- Takes the tool-roll motor's torque onto the innermost of three concentric shafts in a robot's forearm.
- Datum: the end face of the shaft's bearing, bore 20 mm; distances run from it toward the motor.
- Shaft: Ø17 mm from the datum on, with a circlip whose near face is at 23 mm. Key 5 mm wide and 18 long, 2 mm proud, its middle at 13.5 mm.
- Driving pinion: module 2, 44 teeth, 20° pressure angle, from 6 to 24 mm; axes 89 mm apart.
- The bearing sits in a tube that ends at 4 mm and turns at another speed. A snap ring in its mouth leaves a Ø28.4 mm hole.
- 31 Nm peak, both ways, at up to 2,930 rpm, in fluid grease.
- 300 pieces a year.

Axes 89 mm apart and a 44-tooth pinion call for 45 teeth, 94 mm over the tips. They are 16 mm wide, from 7 to 23 mm, so the pinion overlaps them by 1 mm at each end and the rim stays 3 mm clear of the tube.

A Ø26 hub bridges the last 7 mm to the bearing. It passes the snap ring with 1.2 mm all round and presses on the inner ring only. The circlip thus holds wheel and bearing together without a spacer.

Tooth force is 30 / 0.044 = 680 N. By the Lewis formula that is about 53 MPa at the root, so strength doesn't decide the steel. Pitch-line speed does: at 13.8 m/s the flanks must stay hard and true. The blank is turned from 16MnCr5 bar, broached for the key, hobbed and case-hardened, and the bore and flanks are ground afterwards so that the teeth run true on the shaft.

The part in FreeCAD (millimetres):

```python
"""J6 wheel, for the tool roll. The datum, the bearing's end face, lies at z = 169, and the motor is toward smaller z."""

import math
import FreeCAD as App
import Part
from FreeCAD import Vector

BACKLASH = 0.16
KEYWAY_17 = (5, 17, 2.3)  # width, bore, depth
MODULE, TEETH = 2, 45
START, Z1, END = 146, 162, 169  # the teeth go from START to Z1, the hub up to END
TIP, HUB = 94, 26  # diameters
EDGE = 0.5
AXIS = Vector(0, 0, 1)


def polar(radius, angle):
    return Vector(radius * math.cos(math.radians(angle)), radius * math.sin(math.radians(angle)), 0)


def revolve_round():
    """The turned blank, with every outer corner chamfered."""
    tip, hub, bore = TIP / 2, HUB / 2, KEYWAY_17[1] / 2
    points = [
        (tip - EDGE, START), (tip, START + EDGE),
        (tip, Z1 - EDGE), (tip - EDGE, Z1),
        (hub, Z1), (hub, END - EDGE), (hub - EDGE, END),
        (bore + EDGE, END), (bore, END - EDGE),
        (bore, START + EDGE), (bore + EDGE, START),
    ]
    outline = Part.makePolygon([Vector(r, 0, z) for r, z in points + points[:1]])
    # Half a tooth round, the seam falls in a tooth gap and in the keyway
    outline.rotate(Vector(0, 0, 0), AXIS, 180 / TEETH)
    return Part.Face(outline).revolve(Vector(0, 0, 0), AXIS, 360)


def half_tooth(module, teeth, radius, play):
    """Half the angle that an involute tooth takes up at that radius."""
    pitch = module * teeth / 2
    pressure = math.radians(20)

    def involute(a):
        return math.tan(a) - a

    at_radius = math.acos(min(1, pitch * math.cos(pressure) / radius))
    return math.degrees((math.pi * module / 2 - play) / (2 * pitch) + involute(pressure) - involute(at_radius))


def tooth_gap(module, teeth, play):
    """The gap after the tooth that stands on +x."""
    pitch = module * teeth / 2
    root = pitch - 1.25 * module
    left = [(r, half_tooth(module, teeth, r, play)) for r in (root, pitch, pitch + 1.3 * module)]
    a = [polar(r, h) for r, h in left]
    b = [polar(r, 360 / teeth - h) for r, h in left]
    edges = [
        Part.Arc(a[0], a[1], a[2]).toShape(),
        Part.LineSegment(a[2], b[2]).toShape(),
        Part.Arc(b[2], b[1], b[0]).toShape(),
        Part.LineSegment(b[0], a[0]).toShape(),
    ]
    return Part.Face(Part.Wire(edges))


def hob():
    gap = tooth_gap(MODULE, TEETH, BACKLASH / 2)
    gap.translate(Vector(0, 0, START - 1))
    cutter = gap.extrude(Vector(0, 0, Z1 - START + 2))
    return [cutter.rotated(Vector(0, 0, 0), AXIS, 360 * k / TEETH) for k in range(TEETH)]


def broach(keyway, z0, z1):
    width, bore, depth = keyway
    return Part.makeBox(bore / 2 + depth, width, z1 - z0 + 2, Vector(0, -width / 2, z0 - 1))


piece = revolve_round()
piece = piece.cut(hob())
piece = piece.cut(broach(KEYWAY_17, START, END))

result = piece.removeSplitter()
Part.show(result)
```
